In an ion pump, ions strike this plate, bury themselves and throw off fresh metal that binds air gases. It must last 30,000 hours at 1 x 10^-6 mbar. Each pump has one on either side of its anode, so 800 are needed a year.

Datum: the plate's inner face, opposite the anode's centre. The anode's cell ends cover 140 x 60 mm and stand 7 mm away. The plate is held against two earthed brackets by four M3 screws at x = ±81.4 and z = ±24 mm, driven from behind. The brackets' outer ends are at x = ±90.9 mm.

The pump's wall is 3.2 mm behind the datum and can bow inward by 0.3 mm. The floor, whose weld seam is made last, is 34.7 mm below centre. The plate sees ultra-high vacuum, plasma and bakes at 250 °C.

Titanium is the working material here: its fresh film binds nitrogen and oxygen. Grade 2 sheet is laser cut, drilled and countersunk, then left bare.

Life calls for thickness and the wall behind limits it. At 2.28 mm the plate leaves about 0.9 mm to the wall, and about 0.6 mm when the wall bows in. I estimate 40,000 hours before it wears through, which has to be tested.

The plate is 62 mm high, so it covers the cells by 1 mm above and below and stays 3.7 mm clear of the floor, out of the way of the closing weld. It is 181.8 mm long, ending level with the brackets. That puts the screws well outside the area the cells face.

The 3.6 mm holes are countersunk 6.7 mm across on the back. The heads then lie flush, since a raised head would reach the wall. The corners are rounded to 2 mm.

CAD program (CadQuery, mm):

```python
"""Cathode, lying on its inner face: the brief's z runs along y here, and +z points to the wall behind."""

import cadquery as cq

CELL_D = 20
COLUMNS = 7
ROWS = 3
STRAP_T = 0.91
STANDOFF_L = 18
SHIELD_T = 0.8
BRACKET_T = 1.21
CATHODE_T = 2.28
SCREW_INSET, SCREW_Z, SCREW_HOLE, SCREW_SINK = 9.5, 24, 3.6, 6.72
ANODE_L, ANODE_H = COLUMNS * CELL_D, ROWS * CELL_D
STRAP_X = ANODE_L / 2 + STRAP_T
BRACKET_X = STRAP_X + STANDOFF_L + SHIELD_T + BRACKET_T
CATHODE_H = ANODE_H + 2  # 3.7 clear of the closing seam's root

result = (
    cq.Workplane("XY")
    .box(2 * BRACKET_X, CATHODE_H, CATHODE_T, centered=(True, True, False))
    .edges("|Z")
    .fillet(2)
    .faces(">Z")
    .workplane(origin=(0, 0, CATHODE_T))
    .rarray(2 * (BRACKET_X - SCREW_INSET), 2 * SCREW_Z, 2, 2)
    .cskHole(SCREW_HOLE, SCREW_SINK, 90)
)
```
